Design the cup in which four ultrasonic discs turn disinfectant into mist. It stands on a shelf inside the tank. Origin: the shelf's top, under the cup's middle; front −y; mm; 2,000 a year.

- Shelf seal: 2 mm silicone sheet, to be held at 1.6; screws come from below.
- Shelf opening, for all that is reached from below: 140 × 72 about the origin; over a width of 54 in the middle it runs back to y 46.
- Discs: 1.3 thick, at (±50, ±17), in rubber seals 26 across and 5.8 high. A plate clamps them from below, its top at z 7. They need 35 of liquid over their faces.
- Fan: blows up from below at (0, 17), 47 bore.
- Feed: 1.5 L/min at (14, −27), through an 8 mm port. It must not run back when the pump stops.
- Level probe: M8 at (−14, −27).
- Mist pipe: level, 51 across, ends at y −108, z 91; it is lowered in from above.
- Tank lid: z 139; the cup needs its own lid below that.

Surplus returns to the tank at the front, and staff must be able to empty the cup.

The depth over the discs sets the heights. With the cup's floor at 12 mm, the seals are squeezed from 5.8 to 5 mm and the disc faces lie at 10.2. The weir's sill is therefore at 45. Its window is 22 × 10 mm; 1.5 L/min needs about 7 mm of head there.

PP suits constant contact with disinfectant, and moulding forms the ports and pockets together. The body is 170 × 102 mm at its foot and 127 high, with 2.5 mm walls. Twelve bosses land on the shelf while the skirt stops 1.6 mm above it, so they set the gasket's squeeze.

The fan's chimney rises to 90, well clear of the pool. The feed's standpipe ends 10 mm above the sill, so the pool cannot drain back. The mist outlet, 52 mm in bore, runs on as an open-topped cradle 12 mm long, into which the pipe drops. A 10 mm plug hole empties the cup almost to its floor.

The part in build123d (millimetres):

```python
"""Chamber."""

import math
from build123d import *

DRAFT = 1
SLOPE = math.tan(math.radians(DRAFT))
CLEAR = {3: 3.4, 4: 4.5, 5: 5.5, 6: 6.6, 8: 8.4, 10: 10.5, 2.9: 3.3, 3.5: 4, 4.2: 4.8}
PILOT = {2.9: 2.3, 3.5: 2.8, 4.2: 3.3}
BOSS = {2.9: 6, 3.5: 7.2, 4.2: 8.6}
PLATE_T = 3
PORT_D = 8
GASKET_T = 2
GASKET_FITTED = 1.6
CHAMBER_Y, CHAMBER_W, CHAMBER_D, CHAMBER_R, CHAMBER_H, CHAMBER_WALL = 93, 170, 102, 25, 127, 2.5
CHAMBER_FLOOR, DISC_PLATE_H = 12, 4  # heights in the chamber count from the shelf
CHAMBER_END_SCREWS = [(x, y) for x in (77, -77) for y in (14, -14)]
CHAMBER_SIDE_SCREWS = [(s * x, y) for s in (1, -1) for x, y in ((22, -43), (60, -43), (34, 43), (62, 43))]
CHAMBER_SCREWS = CHAMBER_END_SCREWS + CHAMBER_SIDE_SCREWS
CHAMBER_EAR_X = 93
DISC_X, DISC_Y, DISC_SCREW_OFF, DISC_SCREW_Y = 50, 17, 13, 28
DISCS = [(x, y) for x in (DISC_X, -DISC_X) for y in (DISC_Y, -DISC_Y)]
DISC_T = 1.3
SEAL_D = 26
SEAL_BORE = 16
DISC_SCREWS = [(DISC_X, 0), (-DISC_X, 0)] + [(x + s * DISC_SCREW_OFF, math.copysign(DISC_SCREW_Y, y)) for x, y in DISCS for s in (1, -1)]  # three round each disc
CHIMNEY_Y, CHIMNEY_D, CHIMNEY_H = 17, 47, 90
FEED, FEED_SEAT_H, CHAMBER_PROBE = (14, -27), -4, (-14, -27)
POOL_DEPTH, WEIR_X, WEIR_W, WEIR_H = 35, 46, 22, 10
DISC_H = (DISC_PLATE_H + PLATE_T + CHAMBER_FLOOR) / 2
WEIR_SILL = DISC_H + DISC_T / 2 + POOL_DEPTH  # the pool's depth counts from the discs' faces
BUNG_X, BUNG_H, BUNG_D, BUNG_BOSS = -46, 20, 10, 6
OUTLET_H, OUTLET_BORE, OUTLET_MOUTH_Y, CRADLE_L = 91, 52, -14, 12
UP = (Align.CENTER, Align.CENTER, Align.MIN)
SIDES = (1, -1)


class Boss(BasePartObject):
    """A round boss or core pin along z, d across at its tip, with draft toward its root."""

    def __init__(self, d, root, tip, draft=DRAFT, mode=Mode.ADD):
        high = abs(tip - root)
        super().__init__(Solid.make_cone(d / 2 + high * math.tan(math.radians(draft)), d / 2, high, Plane((0, 0, root), z_dir=(0, 0, tip - root))), mode=mode)


class Round(BasePartObject):
    """A plain cylinder between two heights."""

    def __init__(self, d, z0, z1, mode=Mode.ADD):
        super().__init__(Solid.make_cylinder(d / 2, abs(z1 - z0), Plane((0, 0, min(z0, z1)))), mode=mode)


class Bore(Round):
    def __init__(self, d, z0, z1):
        super().__init__(d, z0, z1, Mode.SUBTRACT)


class Pilot(Boss):
    """The cored hole for a thread-forming screw, with draft from its wide end."""

    def __init__(self, screw, wide, narrow):
        super().__init__(PILOT[screw] - 0.1, wide, narrow, 0.6 * DRAFT, Mode.SUBTRACT)


class Rib(BasePartObject):
    """A straight rib from a to b, t thick at its root, with half a degree of draft."""

    def __init__(self, a, b, t, root, tip):
        a, b = Vector(*a, root), Vector(*b, root)
        high, lean = tip - root, abs(tip - root) * SLOPE / 2
        foot = Plane((a + b) / 2, x_dir=b - a, z_dir=(0, 0, 1))
        super().__init__(Solid.make_loft([Wire.make_rect((b - a).length, t, foot), Wire.make_rect((b - a).length - 2 * lean, t - 2 * lean, foot.offset(high))], ruled=True))


CHAMBER_FRONT = Location((0, 0, 0), (90, 0, 0))  # x across, y up, z forward
OUTLET_REACH = CHAMBER_Y - OUTLET_MOUTH_Y + CRADLE_L


def chamber_body(depth, low, high):
    """The chamber's outside, so deep under it, between two heights."""
    depth -= low * SLOPE
    with BuildPart() as body:
        with BuildSketch(Plane.XY.offset(low)):
            RectangleRounded(CHAMBER_W - 2 * depth, CHAMBER_D - 2 * depth, CHAMBER_R - depth)
        extrude(amount=high - low, taper=-DRAFT)
    return body.part


def chamber_ports():
    """Mist outlet, weir and plug hole, as the front slide forms them."""
    inside = CHAMBER_D / 2 - CHAMBER_WALL - 2
    with BuildPart() as ports:
        with Locations(CHAMBER_FRONT):
            with Locations((0, OUTLET_H)):
                Boss(OUTLET_BORE, OUTLET_REACH + 1, inside, DRAFT / 2)
            with Locations((BUNG_X, BUNG_H)):
                Boss(BUNG_D, CHAMBER_D / 2 + BUNG_BOSS + 1, inside)
            with Locations((WEIR_X, WEIR_SILL + WEIR_H / 2, inside)):
                Box(WEIR_W, WEIR_H, 10, align=UP)
    return ports.part


floor_top, plate_top = CHAMBER_FLOOR + CHAMBER_WALL, DISC_PLATE_H + PLATE_T
with BuildPart() as chamber:
    add(chamber_body(0, GASKET_FITTED, CHAMBER_H))
    with Locations(CHAMBER_FRONT):
        with Locations((0, OUTLET_H)):
            Boss(OUTLET_BORE + 5, CHAMBER_D / 2, OUTLET_REACH, DRAFT / 2)
        with Locations((BUNG_X, BUNG_H)):
            Boss(BUNG_D + 4, CHAMBER_D / 2 - 1, CHAMBER_D / 2 + BUNG_BOSS)
    with BuildSketch(Plane.YZ), Locations((-OUTLET_REACH, OUTLET_H)):  # the outlet's lower half runs on as a cradle, into which the spout drops
        Polygon((0, -CRADLE_L / 2), (CRADLE_L, 0), (CRADLE_L, OUTLET_BORE), (0, OUTLET_BORE), align=None)
    extrude(amount=OUTLET_BORE, both=True, mode=Mode.SUBTRACT)
    with BuildSketch(Plane.XY.offset(CHAMBER_H)):  # ears for the lid
        SlotCenterToCenter(2 * CHAMBER_EAR_X, 12)
    extrude(amount=-CHAMBER_WALL)
    add(chamber_body(CHAMBER_WALL, floor_top, CHAMBER_H + 1), mode=Mode.SUBTRACT)
    with BuildSketch(Plane.XY.offset(GASKET_FITTED)):  # the skirt stands on the gasket
        RectangleRounded(CHAMBER_W - 4.4, CHAMBER_D - 4.4, CHAMBER_R - 2.2)
    extrude(amount=CHAMBER_FLOOR - GASKET_FITTED, taper=DRAFT, mode=Mode.SUBTRACT)
    with Locations(*[(s * CHAMBER_EAR_X, 0) for s in SIDES]):
        Boss(BOSS[2.9], CHAMBER_H - CHAMBER_WALL, CHAMBER_H - 8)
        Pilot(2.9, CHAMBER_H - 8, CHAMBER_H)
    for x, y in CHAMBER_SCREWS:  # a rib ties each boss to the skirt
        skirt = (math.copysign(CHAMBER_W / 2 - 1.2, x), y) if (x, y) in CHAMBER_END_SCREWS else (x, math.copysign(CHAMBER_D / 2 - 1.2, y))
        Rib((x, y), skirt, 1.5, CHAMBER_FLOOR, GASKET_T + 1)
    with Locations(*CHAMBER_SCREWS):  # the bosses land on the shelf and set the gasket's squeeze
        Boss(BOSS[3.5], CHAMBER_FLOOR, 0)
        Pilot(3.5, 0, CHAMBER_FLOOR)
    with Locations(*DISC_SCREWS):
        Boss(BOSS[2.9], CHAMBER_FLOOR, plate_top)
        Boss(BOSS[2.9], floor_top, floor_top + 3.5)
        Pilot(2.9, plate_top, floor_top + 1.5)
    with Locations(*DISCS):  # pockets for the discs in their seals
        Boss(SEAL_D + 4, CHAMBER_FLOOR, plate_top)
        Boss(SEAL_D + 0.8, plate_top, CHAMBER_FLOOR, mode=Mode.SUBTRACT)
        Bore(SEAL_BORE + 1, CHAMBER_FLOOR, floor_top)
    with Locations((0, CHIMNEY_Y)):  # the fan blows up this chimney, over the pool
        Boss(CHIMNEY_D + 3.6, CHAMBER_FLOOR, plate_top)
        Boss(CHIMNEY_D + 2.6, floor_top, CHIMNEY_H, DRAFT / 2)
        Boss(CHIMNEY_D - 1.4, plate_top, CHIMNEY_H, DRAFT / 2, mode=Mode.SUBTRACT)
    with Locations(FEED):  # standpipe of the feed, and the seat of its port
        Boss(PORT_D + 6, CHAMBER_FLOOR, FEED_SEAT_H, DRAFT / 2)
        Boss(9, floor_top, floor_top + POOL_DEPTH + 6, DRAFT / 2)
        Boss(5, floor_top + POOL_DEPTH + 6, floor_top, DRAFT / 2, mode=Mode.SUBTRACT)
        Boss(PORT_D - 0.2, FEED_SEAT_H, CHAMBER_FLOOR, DRAFT / 2, mode=Mode.SUBTRACT)
        Bore(5, CHAMBER_FLOOR, floor_top)
    with Locations(CHAMBER_PROBE):
        Bore(CLEAR[8], CHAMBER_FLOOR, floor_top)
    add(chamber_ports(), mode=Mode.SUBTRACT)

result = chamber.part
```
